The mower's blades must swing back when they hit a stone, even with their screws fully tight. This small part makes that possible, one to each blade, six a year.

Measure from the underside of the cutter disc. The disc has a 4.5 mm hole there, and an M4 button-head screw, head 7.6 mm across, comes up from below into a lock nut on top. The blade is 0.8 mm thick with a 7.3 mm hole, and hangs directly under the disc.

At 3,100 rpm the blade pulls outward with 24 N. Wet grass, sap and grit get everywhere, and blades are changed often.

The screw has to clamp something other than the blade. I turn a flanged bush from stainless steel 303, which cuts easily and doesn't rust in wet grass. The screw pulls it hard against the disc, and the blade turns on its neck.

The neck is 7 mm across, 0.3 less than the blade's hole, and 1.4 mm long. That leaves the 0.8 mm blade 0.6 mm of end play, so a little grit doesn't jam it. The pull of 24 N presses on the neck with 24 / (7 × 0.8) = 4.3 MPa.

The flange is 12 mm across and 1.5 mm thick. It overlaps the blade's hole by more than 2 mm all round, which the 7.6 mm screw head alone would not. The bore is 4.2 mm, close to the screw, so that all blades sit at nearly the same radius.

The part in FreeCAD (millimetres):

```python
"""Blade bush, drawn upside down: z = 0 bears on the disc's underside, and z points down from it."""

import FreeCAD as App
import Part
from FreeCAD import Vector

BLADE_BUSH_D, BLADE_BUSH_NECK, BLADE_BUSH_FLANGE = 7, 1.4, (12, 1.5)


def half_section(points):
    """The (radius, z) outline of a round piece."""
    corners = [Vector(r, 0, z) for r, z in points]
    return Part.Face(Part.makePolygon(corners + corners[:1]))


BLADE_BUSH_BORE = 4.2
d = BLADE_BUSH_D
length = BLADE_BUSH_NECK
flange = BLADE_BUSH_FLANGE
bore = BLADE_BUSH_BORE

section = half_section([(bore / 2, 0), (d / 2, 0), (d / 2, length), (flange[0] / 2, length), (flange[0] / 2, length + flange[1]), (bore / 2, length + flange[1])])

result = section.revolve(Vector(0, 0, 0), Vector(0, 0, 1), 360)
Part.show(result)
```
